A floor-standing foundry robot of about 1,570 kg stands on a hollow base, and this piece is one half of the base's side wall. Taking the base's centre at floor level as datum, the wall carries a 25 mm deck whose underside is at 265 mm. The deck is a square 985 mm across flats, its corners cut off square to the diagonals at 562 mm from the centre. The other half of the wall meets it on the plane through the centre that halves two opposite sides. At both of its cut corners a foot 200 mm wide and 40 mm high stands against the outside from the floor up, and a 12 mm upright rib against the inside, with the 40 mm wide arm of a cable tray below it at floor level. Each foot takes up to 7 kN downward, and the robot's turning drive twists the base with up to 2 kNm. The inside must stay free for cables. Twelve are needed a year.

The wall has to follow the deck's edge and give each foot a flat to stand against. I make it from one strip of 12 mm S235, laser-cut 265 mm high and bent four times by 45°. Five separate plates would need four more upright seams per half. A complete ring in one piece would close around the press tool, so the wall is split in two.

The bends have an inside radius of 24 mm, twice the thickness. That leaves 239 mm of flat at each cut corner, enough for the 200 mm foot.

Strength does not set the thickness: 7 kN over 200 × 12 mm is 3 MPa. Twelve millimetres gives the seams to the 25 mm deck and 40 mm feet enough metal, and keeps the wall stiff between the corners. This half has no openings, so the blank is a plain rectangle.

The part in build123d (millimetres):

```python
"""Base wall."""

import math
from build123d import *

X = Vector(1, 0, 0)
Y = Vector(0, 1, 0)
Z = Vector(0, 0, 1)
BASE_FLATS, BASE_CORNER, BASE_H = 985, 562, 290  # a square with its corners cut off
BASE_WALL = 12
BASE_BEND = 24
DECK_T = 25
WALL_H = BASE_H - DECK_T


def outline(points, radius=0):
    """A polygon; a third number rounds that corner, radius all the others."""
    with BuildSketch() as sketch:
        area = sum(a[0] * b[1] - a[1] * b[0] for a, b in zip(points, points[1:] + points[:1]))
        Polygon(*[p[:2] for p in (points if area > 0 else points[::-1])], align=None)
        for p in points:
            if r := p[2] if len(p) > 2 else radius:
                fillet(sketch.vertices().sort_by_distance((*p[:2], 0))[0], r)
    return sketch.sketch


def prism(sketch, axis, start, end, mode=Mode.ADD):
    """Extrudes a sketch along X (drawn in y, z), Y (in x, z) or Z (in x, y)."""
    plane = Plane.YZ if axis is X else Plane.XZ if axis is Y else Plane.XY
    extrude(Pos(axis * start) * (plane * sketch), amount=abs(end - start), dir=axis * math.copysign(1, end - start), mode=mode)


def base_outline(inset=0):
    flat = BASE_FLATS / 2 - inset
    near = (BASE_CORNER - inset) * math.sqrt(2) - flat
    return outline([(k * x, k * y) for k in (1, -1) for x, y in ((flat, near), (near, flat), (-near, flat), (-flat, near))], BASE_BEND + BASE_WALL - inset)


with BuildPart() as wall:
    prism(base_outline(), Z, 0, WALL_H)
    prism(base_outline(BASE_WALL), Z, 0, WALL_H, Mode.SUBTRACT)
    split(bisect_by=Plane.XZ, keep=Keep.BOTTOM)

result = wall.part
```
